This part carries the linear rail of a small powered slide. Datum: the rail's seat is z = 0, its middle line x = 0, and the rear support's face y = 0.

- Supports stand at y = 0 and y = −327, each with two M5 screws at x = ±9, z = −10. The rear one gets a pocket 1.5 mm deep, cut to this part's height.
- Rail: 12 wide, 250 long, centred at y = −163.5, M3 screws every 25 mm. It must lie straight.
- Left side, at x = −15, M4 at z = −8: motor bracket at y = −304 and −290, idler bracket at −38 and −22, switch plates at −246.5, −235.5, −91.5 and −80.5. A cable clip sits at y = −163.5, z = −5.
- Right side, at x = 15: 4 mm pins for end buffers at y = −281.5 and −45.5, z = −8.
- Belt wheels turn below z = −23.
- Under 10 N anywhere it sags less than 0.05 mm.
- 20 a year.

Everything on the slide is located from this bar, so I mill it from 6061-T6 plate: rail seat, sides and ends are cut true to each other, then anodised.

The section is 30 × 16 mm. The sides follow from the brackets at ±15. The height leaves 3.5 mm of metal under the M5 end threads, and 7 mm to the belt wheels. With 10 N at mid-span on plain supports the sag is 10 × 327³ / (48 × 69,000 × 10,240) = 0.01 mm.

A shoulder 1.5 mm high runs along the rail's right side. The rail is pushed against it while its screws are tightened, so it comes out straight without a gauge. The rear end is 1.5 mm longer, to enter the support's pocket, which sets the bed level.

Threads are 7 mm deep for the rail, 9 at the side and 15 in the ends. The buffers' holes are reamed to 3.98, so that the pins press in.

The part in build123d (millimetres):

```python
"""Bed."""

from build123d import *

DOWEL_PRESS = 3.98
BAR = 20
SIDES = (-1, 1)
ARM_L = 327
BED_W, BED_T = 30, 16
BED_SEAT = 1.5
RAIL_L = 250
RAIL_W = 12
RAIL_PITCH = 25
RAIL_Y = -ARM_L / 2
SHOULDER_H = 1.5
RAIL_SCREWS = [RAIL_Y + (k + 0.5) * RAIL_PITCH - RAIL_L / 2 for k in range(RAIL_L // RAIL_PITCH)]
STROKE = 204
BUFFER_D, BUFFER_L, BUFFER_PIN_L = 10, 14, 24  # rubber sleeves on dowels, which the belt clamp meets
BED_SCREWS = [(s * 9, -BAR / 2) for s in SIDES]  # in both ends, level with the supports' screws
MOTOR_Y = -304
BELT_PITCH = 2
BELT_TEETH = 300
PULLEY_TEETH = 20
BELT_CENTRES = (BELT_TEETH - PULLEY_TEETH) * BELT_PITCH / 2
IDLER_Y = MOTOR_Y + BELT_CENTRES
HANGER_Z = -BED_T / 2
MOTOR_HANGER_SCREWS = (0, 14)
IDLER_HANGER_SCREWS = (-14, 2)
CLAMP_W = 22
BUFFER_PLACES = [RAIL_Y + s * (STROKE + CLAMP_W + BUFFER_D) / 2 for s in SIDES]
SWITCH_Y = 99
TRIM_SLOTS = (16, 27)
TRIM_SCREWS = [RAIL_Y + s * (SWITCH_Y - slot) for s in SIDES for slot in TRIM_SLOTS]
BED_CLIP_Z = -5
DOWN = (Align.CENTER, Align.CENTER, Align.MAX)
BED_TAP = 15
BED_SIDE_HOLES = ([(MOTOR_Y + y, HANGER_Z) for y in MOTOR_HANGER_SCREWS] + [(IDLER_Y + y, HANGER_Z) for y in IDLER_HANGER_SCREWS]
                  + [(y, HANGER_Z) for y in TRIM_SCREWS] + [(RAIL_Y, BED_CLIP_Z)])  # y, z
BED_ENDS = [Plane((x, y, z), z_dir=(0, outward, 0)) for x, z in BED_SCREWS for y, outward in ((BED_SEAT, 1), (-ARM_L, -1))]
BUFFER_SEATS = [Plane((BED_W / 2, y, -BED_T / 2), z_dir=(1, 0, 0)) for y in BUFFER_PLACES]
RAIL_TAP, BED_SIDE_TAP = 7, 9

with BuildPart() as bed:
    with Locations((0, BED_SEAT)):
        Box(BED_W, ARM_L + BED_SEAT, BED_T, align=(Align.CENTER, Align.MAX, Align.MAX))
    with Locations((RAIL_W / 2, RAIL_Y)):  # the rail lies against this shoulder
        Box((BED_W - RAIL_W) / 2, RAIL_L, SHOULDER_H, align=(Align.MIN, Align.CENTER, Align.MIN))
    with Locations(*[(0, y) for y in RAIL_SCREWS]):
        Cylinder(3 / 2, RAIL_TAP, align=DOWN, mode=Mode.SUBTRACT)  # M3
    with Locations(*BED_ENDS):
        Cylinder(5 / 2, BED_TAP, align=DOWN, mode=Mode.SUBTRACT)  # M5
    with Locations(*[Plane((-BED_W / 2, y, z), z_dir=(-1, 0, 0)) for y, z in BED_SIDE_HOLES]):
        Cylinder(4 / 2, BED_SIDE_TAP, align=DOWN, mode=Mode.SUBTRACT)  # M4
    with Locations(*BUFFER_SEATS):
        Cylinder(DOWEL_PRESS / 2, BUFFER_PIN_L - BUFFER_L, align=DOWN, mode=Mode.SUBTRACT)

result = bed.part
```
